- Job: two of these, meeting on a level plane, form a hollow bridge that carries a thruster on each side of an underwater drone's vertical duct.
- Datum: the duct's axis (x = 0, y = 0, y aft) and the meeting plane (z = 0).
- Duct: 84 outside. At its front sides, ribs end at y = −39 and stand out to x = ±42.6. M3 inserts at its back: x = 0, y = 56.5, z = ±26.
- A pad eye, 64 high and 16 wide, is screwed on there, with its face at y = 60; tether snatch 250 N aft.
- Thruster spigots: axes x = ±81, z = 0, entering from y = 64 forwards by 15; 34.2 across, tapering to 31.4, with lands at y = 50.3 and 62.7 and an upright hole of 9.7 at y = 56.5.
- The arms pass through openings in the fairing's sides, which start at y = −24 and are 54 high at y = −5, 66 at y = 21 and 74 at y = 89, centred on z = 0.
- Peak thrust: 75 N forward along each spigot's axis.
- Knock: 85 N sideways at y = 123.5. A 6 mm lead runs inside each arm.
- Sea water, sun. 800 a year.

One mould can serve above and below if the part fits itself when turned over. So one arm has a clearance hole for the screw and the other a pilot hole, and they swap places.

The knock is the hard case. About the lands, 12.4 apart, 85 N becomes 85 × 60.8 / 12.4 + 85 = 500 N on the rear one. Two ribs bear on the lands, relieved at crown and seam so that they grip like a V block. The halves stand 0.8 apart at the mouth, so the screw clamps the spigot before they meet. The screw's post fills the spigot's hole and stops it turning or pulling out.

Glass-filled nylon with 2.5 mm walls gives stiffness, and the hollow passes the lead. The middle slides over the duct from behind, and hooks snap over the ribs' ends by 0.5. A flat on its back seats the pad eye. That flat and its hole need one slide; the rest draws upwards.

The part in build123d (millimetres):

```python
"""Arm half, the upper one.

x to port, y aft from the drone's nose: the duct's axis stands at y = 241. The halves meet at z = 0.
A guard is the thruster's housing, whose front end is the spigot.
"""

import math
from build123d import *

WIDTH = 257
DUCT_Y = 241
REAR_X = 81
WALL = 2.5
DRAFT = 1
PAD_EYE = (64, 16, 3)
PAD_Y = 301
DUCT_R = 39.5  # radius of the duct's bore
ARM_SCREW_DZ = 26
YOKE_HOLE = 3.6
SADDLE_X, SADDLE_H, SADDLE_END = 42.8, 41, 298  # inside of the arms' saddle
ARM_ROWS = [(30, 200, 16, 279, 37), (48, 208, 33, 285, 33), (68, 228, 47, 290, 28), (87, 256, 55, 294, 23.5), (98, 282, 59.5, 299, 21), (101, 305, 61, 305, 20)]
ARM_END_Y = 305
ARM_POST_Y = 297.5
POST_D = 9.4
POST_FLOOR = 3
CATCH_Y = 202
GUARD_SPIGOT = [(17.1, 0), (17.05, 3), (15.75, 12), (15.7, 15)]  # radius, depth: a land under each rib, so that the clamp doesn't wedge it out
CRADLE_Y, CRADLE_SQUEEZE, CRADLE_RELIEF = (291.3, 303.7), 0.03, (12, 0.3)  # the ribs are relieved at crown and seam (width, depth), and bear like a V block
CLAMP_GAP, CLAMP_HEEL_Y = 0.8, 215  # the arm halves meet only ahead of the heel, and stand so far apart at the guards for their screws to close
NOSE_R = 20
TAIL_Y = 416
M3_CLEAR = 3.4
PILOT_29 = 2.3


def side_plane(x):
    """Sketches lie in (y, z) and grow to port."""
    return Plane.YZ.offset(x)


def frame_plane(y):
    """Sketches lie in (x, z) and grow forward."""
    return Plane.XZ.offset(-y)


def polar(r, angle):
    return r * math.cos(math.radians(angle)), r * math.sin(math.radians(angle))


def lean(depth, angle=DRAFT):
    return depth * math.tan(math.radians(angle))


def outline(points, plane=Plane.XY, radius=0):
    """A closed sketch through points; a point with a third number has a corner of that radius."""
    with BuildSketch(plane) as sketch:
        with BuildLine():
            Polyline([p[:2] for p in points], close=True)
        make_face()
        for p in points:
            if r := p[2] if len(p) > 2 else radius:
                fillet(sketch.vertices().sort_by_distance((*p[:2], 0))[0], r)
    return sketch.sketch


def profile(points):
    """The half section (r, z) of a round piece."""
    return outline(points, Plane.XZ)


def pin(start, way, length, d, draft=0.5):
    """A boss or core pin, d across at its start, that narrows along way (or widens, with a negative draft)."""
    return Solid.make_cone(d / 2, d / 2 - lean(length, draft), length, Plane(start, z_dir=way))


def bore(start, way, length, d):
    return Solid.make_cylinder(d / 2, length, Plane(start, z_dir=way))


def pilot(start, way, depth):
    """A cored hole for a thread-forming screw of 2.9."""
    return pin(start, way, depth, PILOT_29)


def block(x, y, z):
    return Solid.make_box(x[1] - x[0], y[1] - y[0], z[1] - z[0], Plane((x[0], y[0], z[0])))


def both_sides(half):
    return half.fuse(half.mirror(Plane.YZ))


def below(edge, floor=-8, span=(-1, 90)):
    """All that lies under an edge (y, z) of the side view."""
    with BuildPart() as region:
        extrude(outline([*edge, (edge[-1][0], floor), (edge[0][0], floor)], side_plane(span[0])), amount=span[1] - span[0], dir=(1, 0, 0))
    return region.part


def arm(inset):
    """The upper half of the port arm, from inside the saddle to the guard's nose; with an inset, the room in it."""
    sections = []
    for x0, y0, x1, y1, h in ARM_ROWS:
        lead, trail, drop = Vector(x0, y0), Vector(x1, y1), Vector(0, 0, -2)
        along = (trail - lead).normalized()
        lead, trail, up = lead + along * inset, trail - along * inset * (1 + 0.2 * abs(along.Y)), Vector(0, 0, h - inset)
        middle = (lead + trail) / 2
        arc = Edge.make_spline([middle + (lead - middle) * c + up * s for c, s in (polar(1, a) for a in range(0, 181, 12))], [(0, 0, 1), (0, 0, -1)], parameters=list(range(16)))
        sections.append(Wire([arc, Edge.make_line(trail, middle + drop), Edge.make_line(middle + drop, lead)]))
    return Solid.make_loft(sections)


def arm_saddle(grow, top):
    """The U that slides over the duct from behind, with its rounded tail."""
    with BuildPart() as saddle:
        for z in (0, top):
            x, end = SADDLE_X + grow + lean(SADDLE_H - z, 0.6), SADDLE_END + grow - lean(z)
            with BuildSketch(Plane.XY.offset(z)):
                with BuildLine():
                    Polyline((0, CATCH_Y - 10), (x, CATCH_Y - 10), (x, DUCT_Y))
                    Bezier((x, DUCT_Y), (x, end - 22), (30, end), (5, end))
                    Line((5, end), (0, end))
                    mirror(about=Plane.YZ)
                make_face()
        loft(ruled=True)
    return saddle.part


def arm_throat():
    """Where the duct passes through the saddle's top."""
    with BuildPart() as throat:
        with BuildSketch(), Locations((0, DUCT_Y - 50)):
            SlotCenterToCenter(100, 2 * SADDLE_X - 0.2, rotation=90)
        extrude(amount=SADDLE_H + 1)
    return throat.part


def spigot_room(grow):
    """The port guard's spigot in the arm's mouth, grown."""
    section = [(0, 0), *[(r + grow, depth) for r, depth in GUARD_SPIGOT], (0, GUARD_SPIGOT[-1][1])]
    with BuildPart() as room:
        revolve(profile(section), Axis.Z)
    return room.part.moved(Location(Plane((REAR_X, ARM_END_Y, 0), x_dir=(0, 0, -1), z_dir=(0, -1, 0))))


def cradle():
    """Two ribs in the port arm's mouth, which the arm's screw closes on the guard's spigot."""
    width, depth = CRADLE_RELIEF
    with BuildPart() as reliefs:
        with BuildSketch(frame_plane(ARM_END_Y)), Locations((REAR_X, 0)):
            for angle in (0, 90):
                Rectangle(2 * NOSE_R, width, rotation=angle)
        extrude(amount=GUARD_SPIGOT[-1][1])
        add(spigot_room(depth), mode=Mode.INTERSECT)
    with BuildPart() as ribs:
        with BuildSketch(), Locations([(REAR_X, y) for y in CRADLE_Y]):
            Rectangle(2 * NOSE_R + 2, 1.6)
        extrude(amount=30, taper=-0.6)
        add(arm(WALL / 2), mode=Mode.INTERSECT)
        add(spigot_room(-CRADLE_SQUEEZE), mode=Mode.SUBTRACT)
        add(reliefs.part, mode=Mode.SUBTRACT)
    return ribs.part


def clamp_gap():
    """The wedge that each arm half's seam and posts stand back by."""
    rise = CLAMP_GAP / 2 / (ARM_END_Y - CLAMP_HEEL_Y)
    return below([(CLAMP_HEEL_Y, 0), (TAIL_Y, rise * (TAIL_Y - CLAMP_HEEL_Y))], span=(-WIDTH, WIDTH))


def anchor_land(grow=0, back=PAD_Y):
    """The flat on the saddle's back that the pad eye is screwed to."""
    length, width, _ = PAD_EYE
    return block((-width / 2 - grow, width / 2 + grow), (SADDLE_END + 1, back), (0, length / 2 + grow))


def ribbed_post():
    """The screw's boss, ribbed out to the size of the post that it meets."""
    with BuildPart() as post:
        with BuildSketch(), Locations((-REAR_X, ARM_POST_Y)):
            for angle in (0, 90):
                Rectangle(POST_D + 2, 2, rotation=angle)
        extrude(amount=19, taper=-0.6)
        add(pin((-REAR_X, ARM_POST_Y, 0), (0, 0, 1), 19, POST_D, -0.6), mode=Mode.INTERSECT)
        add(pin((-REAR_X, ARM_POST_Y, 0), (0, 0, 1), 19, 6.4, -0.6))
    return post.part


with BuildPart() as half:
    add(arm_saddle(WALL, SADDLE_H))
    with BuildSketch(Plane.YZ):
        with Locations((DUCT_Y + 62, 0)):
            SlotCenterToCenter(120, 2 * SADDLE_H + 1)
        with Locations((CATCH_Y + 6, 0)):
            Rectangle(20, 16)
    extrude(amount=60, both=True, mode=Mode.INTERSECT)
    add(both_sides(arm(0)))
    add(both_sides(arm(WALL)), mode=Mode.SUBTRACT)
    add(arm_saddle(0, SADDLE_H - WALL), mode=Mode.SUBTRACT)
    add(arm_throat(), mode=Mode.SUBTRACT)
    split(bisect_by=Plane.XY)
    for s in (-1, 1):
        x = DUCT_R + WALL + 0.1
        extrude(outline([(s * x, CATCH_Y - 0.1), (s * x, CATCH_Y - 1), (s * (x + 2), CATCH_Y - 3.9), (s * (x + 2), CATCH_Y - 0.1)]), amount=3, dir=(0, 0, 1))
    add([ribs := cradle(), ribs.mirror(Plane.YZ)])
    add(pin((REAR_X, ARM_POST_Y, 0), (0, 0, 1), 18.5, POST_D, -0.6))
    add(pin((REAR_X, ARM_POST_Y, POST_FLOOR), (0, 0, 1), 20, 6, -0.6), mode=Mode.SUBTRACT)
    add(bore((REAR_X, ARM_POST_Y, 0), (0, 0, 1), POST_FLOOR + 1, M3_CLEAR), mode=Mode.SUBTRACT)
    add(ribbed_post())
    add(pilot((-REAR_X, ARM_POST_Y, 0), (0, 0, 1), 17), mode=Mode.SUBTRACT)
    add(anchor_land())
    add(bore((0, SADDLE_END - 3, ARM_SCREW_DZ), (0, 1, 0), 8, YOKE_HOLE), mode=Mode.SUBTRACT)
    add(clamp_gap(), mode=Mode.SUBTRACT)

result = half.part
```
